Two ball bearings, 10 x 26 x 8 mm each, sit side by side on this part and carry a belt idler with a pull of up to 1,542 N. Taking the joint between the bearings as the middle, a cup stands against the inner ring on each side, 8 mm out; it is bored 10 H7 for 4 mm, has a floor 3.7 mm thick, and rests in a fork cheek centred 13.7 mm from the middle. An M4x10 countersunk screw through each floor must draw the cups firmly against the inner rings. The axle stands still and the idler turns around it. With one in each axis, 400 are needed a year.

The cups must clamp the rings, not the axle. Their floors are 24 mm apart, so the axle is 23.4 mm long and leaves 0.3 mm free at each end.

Each bearing passes on 771 N, 4 mm from the middle, and the supports are 13.7 mm out: 771 x 9.7 is 7.5 N m. A 10 mm axle with a 3.3 mm hole has a section modulus of 97 mm³, so the stress is 77 MPa. C45 carries that with ease.

The axle is turned, drilled right through from both ends and tapped M4 for 8 mm at each end; the screws use 6 mm. It is then ground to 10 g6, so it slides through the bearings by hand after they are in the idler. That is permissible because the load stands still on the inner rings and the cups clamp them. Chamfers of 0.5 mm lead it in.

The part in build123d (millimetres):

```python
"""Idler axle."""

from build123d import *

PITCH = {2.5: 0.45, 3: 0.5, 4: 0.7, 5: 0.8, 6: 1, 12: 1, 14: 1}
LEAD = 0.5  # lead-in of bores and spigots
END_PLAY = 0.3
SMALL_BEARING = (10, 26, 8)  # 6000, sealed, with clearance C3 for its tight seat
CUP_DEPTH = 4
AXLE_D, AXLE_L = SMALL_BEARING[0] - 0.01, 2 * (SMALL_BEARING[2] + CUP_DEPTH - END_PLAY)  # g6
AXLE_THREAD = 8
BACK = (0, 1, 0)
RIGHT = (1, 0, 0)
UP = (0, 0, 1)
DOWN = (0, 0, -1)
HANGING = (Align.CENTER, Align.CENTER, Align.MAX)


def facing(way, point):
    """A place at the point whose Z looks the given way, and whose X is the product's where it can be."""
    return Plane(point, x_dir=BACK if way[0] else RIGHT, z_dir=way).location


def on_face(way, points):
    return Locations(*[facing(way, p) for p in points])


def bore(d, depth, lead=0):
    Cylinder(d / 2, depth, align=HANGING, mode=Mode.SUBTRACT)
    if lead:
        Cone(d / 2, d / 2 + lead, lead, align=HANGING, mode=Mode.SUBTRACT)


def tapped(m, thread, drilled=0):
    bore(m, thread)
    if drilled:
        bore(m - PITCH[m], drilled)


with BuildPart() as axle:
    Cylinder(AXLE_D / 2, AXLE_L)
    chamfer(axle.edges().filter_by(GeomType.CIRCLE), LEAD)
    for way in (DOWN, UP):
        with on_face(way, [(0, 0, way[2] * AXLE_L / 2)]):
            tapped(4, AXLE_THREAD, AXLE_L / 2)

result = axle.part
```
